The operator's buttons sit on a small console on the front of a machine's corner cover. You design its shell; flat plates will close its two ends.

Datum: the cover's front face is y = 0 (the operator stands at negative y), its left edge x = 0, and the button panel's middle height z = 0. The cover is painted steel, 262 mm wide. A hood opens to the left of x = 0.

The panel is a plate 248 x 166 x 2 mm, centred at x = 132, with holes for M4 screws at x = 18, 132 and 246, z = ±72. Its buttons reach 36 mm behind its front face, within 95 mm of its middle sideways and 50 mm up and down, and their wires need another 10 mm before they pass through the cover. The emergency stop gets struck with 150 N. A monitor's arm begins at z = 110; a shelf for the hand lies at z = -131. The panel must come off for service. 60 a year.

Depth comes from the buttons: 34 mm behind the shell's face and 10 mm for wires make 44, so the shell stands 45 mm off the cover.

It is one strip of 2 mm DC01, laser cut and folded twice into floor, front and a top that slopes up toward the cover. From z = -107 to z = 107 it fits under the monitor's arm and leaves 24 mm over the shelf. It takes the cover's full 262 mm width, and its free edges are welded to the cover, then coated with it.

The front has a window of 208 x 122 mm with rounded corners. The buttons pass through it, and a border at least 20 mm wide stays under the panel's edge. Six M4 threads in that border hold the panel, so it comes off from the front with nothing loose behind. In 2 mm each has nearly three turns. That is enough, because a blow on the stop presses the panel against the border and doesn't pull on the screws.

The model, in FreeCAD:

```python
"""Console shell, in the machine's coordinates: the brief's datum lies at (478, -930, 1208)."""

import FreeCAD as App
import Part
from FreeCAD import Vector

RIGHT = Vector(1, 0, 0)
BACK = Vector(0, 1, 0)
UP = Vector(0, 0, 1)


def about(half, middle=0):
    return (middle - half, middle + half)


def mid(span):
    return (span[0] + span[1]) / 2


def inset(span, by):
    return (span[0] + by, span[1] - by)


def row(count, pitch, middle=0):
    return [middle + (k - (count - 1) / 2) * pitch for k in range(count)]


BODY_X = 740
BODY_Y = 930  # half the machine's depth
SHEET = 2
CORNER_X = (478, BODY_X)
CONSOLE_Y, CONSOLE_Z, CONSOLE_BROW = -975, (1101, 1315), 1299
PANEL_X, PANEL_Z = (486, 734), (1125, 1291)
SCREW_D, SCREW_LENGTH, SCREW_PITCH = 4, 8, 0.7
PANEL_SCREWS = [Vector(x, CONSOLE_Y, z) for x in row(3, 114, mid(PANEL_X)) for z in about(72, mid(PANEL_Z))]


def oblong(u, v, radius=0):
    return [(u[0], v[0], radius), (u[1], v[0], radius), (u[1], v[1], radius), (u[0], v[1], radius)]


def folded(path, t=SHEET):
    """The section of a bent sheet along its middle line, with t as the bends' inside radius."""
    points = [Vector(u, v, 0) for u, v in path]
    ways = [(b - a).normalize() for a, b in zip(points, points[1:])]
    faces = {1: [], -1: []}
    for point, before, after in zip(points, ways[:1] + ways, ways + ways[-1:]):
        mitre = UP.cross(before + after) * (t / 2 / (1 + before.dot(after)))
        turn = before.cross(after).z
        for side, face in faces.items():
            corner = point + mitre * side
            face.append((corner.x, corner.y, 0 if abs(turn) < 1e-6 else t if turn * side > 0 else 2 * t))
    return faces[-1] + faces[1][::-1]


def prism(axis, span, outline):
    """Extrudes an outline of (u, v, corner radius) over a span of an axis. Its (u, v) are (y, z) along X and (x, z) along Y."""
    if axis == "X":
        corners = [Vector(span[0], u, v) for u, v, radius in outline]
        way = RIGHT * (span[1] - span[0])
    else:
        corners = [Vector(u, span[0], v) for u, v, radius in outline]
        way = BACK * (span[1] - span[0])
    solid = Part.Face(Part.makePolygon(corners + corners[:1])).extrude(way)
    for corner, (u, v, radius) in zip(corners, outline):
        if radius:
            middle = corner + way * 0.5
            edges = [e for e in solid.Edges if e.CenterOfMass.distanceToPoint(middle) < 1e-3]
            solid = solid.makeFillet(radius, edges)
    return solid


def console_section():
    y, (low, high) = CONSOLE_Y + SHEET / 2, inset(CONSOLE_Z, SHEET / 2)
    return [(-BODY_Y, low), (y, low), (y, CONSOLE_BROW), (-BODY_Y - 0.4, high)]


shell = prism("X", CORNER_X, folded(console_section()))
window = prism("Y", about(SHEET, CONSOLE_Y), oblong(inset(PANEL_X, 20), inset(PANEL_Z, 22), 6))

# Tapped holes, right through the sheet. They are drawn at the thread's full 4 mm: cut them at 3.3 mm and tap M4
depth = SCREW_LENGTH - SHEET + 1.5 * SCREW_PITCH
holes = [Part.makeCylinder(SCREW_D / 2, depth, p, BACK) for p in PANEL_SCREWS]

result = shell.cut([window] + holes)
Part.show(result)
```
